- Carries the outer end of a knee brace's pivot shaft in the fork's outer cheek and holds the shaft endways.
- Datum: the cheek's outer face, on the shaft's axis; depths run inward.
- Cheek: nylon, 7.5 mm thick, bored 15 mm, with a 0.5 mm chamfer at the mouth.
- Shaft: 12 mm diameter, ending 5.5 mm deep, with a 0.5 mm chamfer and an M6 thread in its end. A 0.5 mm shim, 12 mm across, lies on that end.
- The inner ring of a 12 mm bore bearing has its face 8 mm deep. The shim is chosen to leave it 0.05 mm of end play.
- Load: up to 1,000 N across the shaft, when the knee lies on its stop. Cap, shaft and cheek turn together.
- Sweat reaches it, and trousers brush over it.
- One per brace, 40 a year.

The piece is round throughout and sees sweat, so it is turned from stainless 303 bar.

A 14.95 mm spigot fills the cheek's bore with 0.05 mm of play. Over the 7 mm of nylon behind the chamfer, 1,000 N presses with 9.5 MPa. The spigot is 8 mm long and so reaches the bearing's inner ring.

Its end is bored 12.05 mm, 3 mm deep. That takes the shim and 2.5 mm of shaft, of which 2 mm bears behind its chamfer, with 1,000 / (12 × 2) = 42 MPa. The bore's floor sits on the shim, so the shim alone sets the end play.

Outside, a 24 mm head, 2.5 mm thick, covers the bore and its chamfer. Its rim is bevelled by 1 mm and the M6 screw is countersunk flush, so cloth has nothing to catch on. About 4 mm of solid metal is left between countersink and end bore.

The part in OpenSCAD (millimetres):

```openscad
// Pivot cap.

$fn = 96;

OUTER_CHEEK = [-49.5, -42];
RUN = 0.5;  // play between sintered faces that pass each other
BEARING_BORE = 12;
FORK_BORE = 15;
SPIGOT = 3;
CAP_D = 24;
CAP_T = 2.5;
CAP_SCREW = [6, 20];
CAP_CLEAR = 6.6;
LEAD_IN = 0.5;
SPIGOT_PLAY = 0.05;
SHOULDER_D = FORK_BORE - SPIGOT_PLAY;
CAP_L = OUTER_CHEEK[1] + RUN - OUTER_CHEEK[0];
eps = 0.01;

// A cylinder on z.
module rod(d, z0, z1) {
    translate([0, 0, min(z0, z1)])
        cylinder(d = d, h = abs(z1 - z0));
}

// A solid of revolution about z from its corners [diameter, z].
module turned(outline) {
    rotate_extrude()
        polygon([for (p = outline) [p[0] / 2, p[1]]]);
}

// The hole for an ISO 10642 screw, down from z = 0.
module countersunk(d, depth, clear) {
    turned([
        [0, 1],
        [0, -depth],
        [clear, -depth],
        [clear, clear / 2 - 1.12 * d],
        [2.24 * d, 0],
        [2.24 * d, 1]
    ]);
}

difference() {
    turned([
        [0, CAP_T],
        [0, -CAP_L],
        [SHOULDER_D - LEAD_IN, -CAP_L],
        [SHOULDER_D, LEAD_IN / 2 - CAP_L],
        [SHOULDER_D, 0],
        [CAP_D, 0],
        [CAP_D, CAP_T - 1],
        [CAP_D - 2, CAP_T]
    ]);
    translate([0, 0, CAP_T])
        countersunk(CAP_SCREW[0], CAP_SCREW[1], CAP_CLEAR);
    rod(BEARING_BORE + SPIGOT_PLAY, -CAP_L - eps, SPIGOT - CAP_L);
}
```
